Each of a drone's six motors needs a shaft that ties the rotor to its bearings. Measure down from the rotor cap's top face. The cap has a 12.00 mm bore, 10.2 mm long. Two bearings, 12 mm bore and 6 mm wide, lie at 11 to 17 and 38 to 44 mm. The lower one's outer ring can't move up. The inner rings will be bonded after a spring has set their preload. Electronics begin at 50 mm.

On top of the cap lies the propeller's hub, 15 mm thick at its 14 mm centre bore, which should be centred from the shaft. The propeller lifts with up to 150 N and must not be able to pull the rotor out. Torque doesn't pass through the shaft. Some damp gets in. 18,000 a year.

Lift tries to draw the rotor upward, so the shaft needs a stop at both ends. A head on the cap's top takes the pull, and a groove for a 9 mm E-clip lies just under the lower bearing, at 44.3 mm. At the groove 150 N gives only 2.4 MPa.

Right against the bearing, the clip would rub: it is 18.5 mm across, the bearing's inner ring only 15.8 mm, and the part that stands still begins at 16.2 mm with its face level. So the groove lies 0.3 mm below the bearing, and a stainless shim ring of 12.2 x 15.6 x 0.3 mm fits between inner ring and clip; 2.05 mm of shaft remains below the groove. The motor's designer is asked to add the ring, one for each shaft.

The head is 13.95 mm across and 2 mm high, and so centres the hub's 14 mm bore as well. Below it a 12.04 mm seat is pressed into the cap. The rest is 11.98 mm: the bearings slide on, and there is a film's thickness for the compound.

The shaft ends at 47.5 mm, 2.5 mm above the electronics, with a centre hole for the tailstock. It is turned from stainless 303, which machines well and stands damp. Journal, seat and groove are cut in one chucking, so that the rotor and bearings share one axis.

CAD program (CadQuery, mm):

```python
"""Rotor shaft. Z points up, and the cap's top face, from which the brief measures down, is at Z = 42."""

import math
import cadquery as cq

TOWER_TOP = 31
BOND_PLAY = 0.04  # on the diameter of the motor's other bonded seats; this journal has half of it
BEARING_ID = 12
BEARING_Z = (-2, 25)
PRELOAD_WASHER = (15.6, 12.2, 0.8)  # outside, inside, fitted height
CLIP_SHIM = (15.6, 12.2, 0.3)  # outside, inside, thickness; keeps the clip off the lower bearing's outer ring
BELL_NOSE_Z = TOWER_TOP + PRELOAD_WASHER[2]
BELL_TOP = 42
SHAFT_HEAD_D = 13.95
SHAFT_HEAD_H = 2
SHAFT_END = -5.5
SHAFT_CENTRE_DEPTH = 2.5
SHAFT_SEAT_D, SHAFT_JOURNAL_D, CLIP_GROOVE_D, CLIP_GROOVE_W = BEARING_ID + 0.04, BEARING_ID - BOND_PLAY / 2, 9, 1.15  # groove for DIN 6799 9


def tan(angle):
    return math.tan(math.radians(angle))


def turned(profile):
    """A profile of (radius, z) turned about Z."""
    return cq.Workplane("XZ").polyline(profile).close().revolve(360, (0, 0), (0, 1))


seat, journal, groove = SHAFT_SEAT_D / 2, SHAFT_JOURNAL_D / 2, BEARING_Z[0] - CLIP_SHIM[2]
shaft = turned([
    (0, BELL_TOP + SHAFT_HEAD_H), (SHAFT_HEAD_D / 2, BELL_TOP + SHAFT_HEAD_H), (SHAFT_HEAD_D / 2, BELL_TOP), (seat, BELL_TOP),
    (seat, BELL_NOSE_Z + 0.5), (journal, BELL_NOSE_Z), (journal, groove),
    (CLIP_GROOVE_D / 2, groove), (CLIP_GROOVE_D / 2, groove - CLIP_GROOVE_W), (journal, groove - CLIP_GROOVE_W),
    (journal, SHAFT_END + 0.5), (journal - 0.5, SHAFT_END), (SHAFT_CENTRE_DEPTH * tan(30), SHAFT_END),
    (0, SHAFT_END + SHAFT_CENTRE_DEPTH),
])

result = shaft
```
